Design the stud on which a latch lever turns and slides, outside the top plate of an oven cassette for wafers.

- The plate is 5 mm thick. From its outer face it has a reamed hole, 5 mm across and 2.3 mm deep. An M3 countersunk screw comes through from the inner side and stands 5 mm out of the outer face.
- The lever is 6 mm thick with an 8 mm bore. At rest it sits 5 mm off the plate; pressed, it comes to 0.5 mm. It turns 201°.
- A bar joins the lever to an arm at the cassette's other end. That arm stops against the outside of the base plate, so the lever can't slide off the stud.
- The lever must slide on from outside after the stud's neighbours are in place, or the stud must pass through the lever.
- Side load: 46 N at the lever.
- No grease is allowed, and it must still turn after bakes at 550 °C.
- 100 a year.

The stud has to go in last, through the lever's bore, so it can have no collar wider than its shank between plate and lever. A head at the outer end would still go in, but the arm at the cassette's other end already keeps the lever on, so the stud needs none. That makes it a plain two-step turned part.

A spigot 4.98 mm across and 2 mm long places it in the reamed hole, and the shoulder above sits on the plate. The shank is 7.95 mm, for 0.05 mm of play in the lever, and 11 mm long, so it ends flush with the lever at rest and guides it through the whole push. At the plate, 46 N × 8 mm gives under 10 MPa.

An M3 thread 8 mm deep from the spigot end lets the screw pull it tight. Without grease, bare stainless steel would gall, so the 316 shank gets a thin hard coating; spigot and thread stay bare.

The model, in CadQuery:

```python
"""Top pivot. Its spigot places it in the plate, whose outer face is z = 0, and a screw draws it tight"""

import cadquery as cq

THREADS = {3: (0.5, 2.5, 3.4, 6.72), 4: (0.7, 3.3, 4.5, 8.96), 5: (0.8, 4.2, 5.5, 11.2)}
TAP_DEPTH, DRILL_DEPTH = 6.5, 8.5
PUSH = 4.5
ARM_T = 6
PIVOT_D = 8
PIN_PLAY = 0.05
PIN_CHAMFER = 0.3
SPIGOT_D = 5
SPIGOT_L = 2
SPIGOT_PLAY = 0.02
SPIGOT_TAP = 8
LEVER_GAP = PUSH + 0.5

spigot = cq.Workplane("XY").circle((SPIGOT_D - SPIGOT_PLAY) / 2).extrude(-SPIGOT_L)
pivot = (
    cq.Workplane("XY")
    .circle((PIVOT_D - PIN_PLAY) / 2)
    .extrude(LEVER_GAP + ARM_T)
    .union(spigot)
    .faces("<Z or >Z")
    .edges()
    .chamfer(PIN_CHAMFER)
)

# The room of a tapped blind hole, up from the end of the spigot
spigot_end = cq.Workplane("XY", origin=(0, 0, -SPIGOT_L))
thread = spigot_end.circle(3 / 2).extrude(SPIGOT_TAP)
drill = spigot_end.circle(THREADS[3][1] / 2).extrude(SPIGOT_TAP + DRILL_DEPTH - TAP_DEPTH)

result = pivot.cut(thread).cut(drill)
```
